When an incubator's glass door is latched by hand, this seal must keep in moist air at 37 °C with 5 % CO2; it is wiped with ethanol, must not trap dirt, and stays in place at 180 °C. The chamber's mouth is an edge of 0.8 mm sheet, 490 × 665 mm inside with 20 mm corner radii, over which a water pan is drawn out, and a 1.5 mm steel frame surrounds it at a distance of 3.2 mm with its front face in the plane of that edge. From this plane the latched pane, 516 × 692 mm and centred on the mouth, stands 6 mm forward; one for each of 2,000 cabinets a year.

Silicone bears the heat and the ethanol. The seal is compression moulded as an endless ring, because a joint would trap dirt.

A groove takes the chamber's edge. The inner leg covers the sharp sheet as a sill for the pan, and its tip is moulded 0.5 mm past the wall's face, so it presses on the wall. The outer leg is 4 mm thick and is squeezed by a fifth in the 3.2 mm gap. It keeps hot chamber and frame apart, and a small hook catches behind the frame.

A lip leans outward at about 45° and tapers to 0.85 mm. Free, it stands 7.5 mm forward, so the glass folds it by 1.5 mm. It bends instead of being crushed, which keeps the latch light and takes up unevenness. The free lip's tip lies 4 mm inside the pane's side edges.

The part in build123d (millimetres):

```python
"""Mouth gasket. Its groove grips the chamber's edge, the inner leg is a sill, and the foot is squeezed a fifth between chamber and frame.
It lies face up: Z = 0 is the plane of the chamber's edge, and +Z points forward, to the glass."""

from build123d import *

FRAME_T = 1.5
THIN = 0.8
ROOM_W = 490
ROOM_H = 665
ROOM_R = 20
MOUTH_GAP = 4  # from the chamber's inner face to the frame; less the sheet, the thermal break is 3.2
LIP_SQUEEZE = 1.5  # the latched glass folds the mouth gasket's lip, of 50 Shore A, so far
GASKET_FOOT = 5
GLASS_Y = -6  # the pane's rear face, counted rearward from the plane of the chamber's edge
WAYS = {"+X": (1, 0, 0), "-X": (-1, 0, 0), "+Y": (0, 1, 0), "-Y": (0, -1, 0), "+Z": (0, 0, 1), "-Z": (0, 0, -1)}
ACROSS = {"+X": "+Y", "-X": "-Y", "+Y": "-X", "-Y": "+X", "+Z": "+X", "-Z": "+X"}


def spot(way, level, place=(0, 0)):
    """A place on a face that looks that way; level is the face's own coordinate, place the other two."""
    origin = list(place)
    origin.insert("XYZ".index(way[1]), level)
    return Location(Plane(tuple(origin), WAYS[ACROSS[way]], WAYS[way]))


sill = [(-2, 1.5), (-2, -5), (-0.4, -9), (0.5, -9), (-0.2, -6), (-0.2, 0)]
foot = [(THIN - 0.2, 0), (THIN - 0.2, -GASKET_FOOT), (MOUTH_GAP - 1, -GASKET_FOOT), (MOUTH_GAP + 1.2, -FRAME_T - 0.5), (MOUTH_GAP + 0.6, -FRAME_T), (MOUTH_GAP + 0.6, 0)]
tip = LIP_SQUEEZE - GLASS_Y
section = [*sill, *foot, (10, 0), (10, 1.5), (3.5, 1.5), (8.9, tip - 0.6), (8.3, tip), (2, 2)]
with BuildPart() as gasket:
    with BuildSketch(mode=Mode.PRIVATE) as mouth:
        RectangleRounded(ROOM_W, ROOM_H, ROOM_R)
    with BuildSketch(spot("-Y", ROOM_R - ROOM_H / 2, (ROOM_W / 2, 0))):
        Polygon(*section, align=None)
    sweep(path=mouth.wire())

result = gasket.part
```
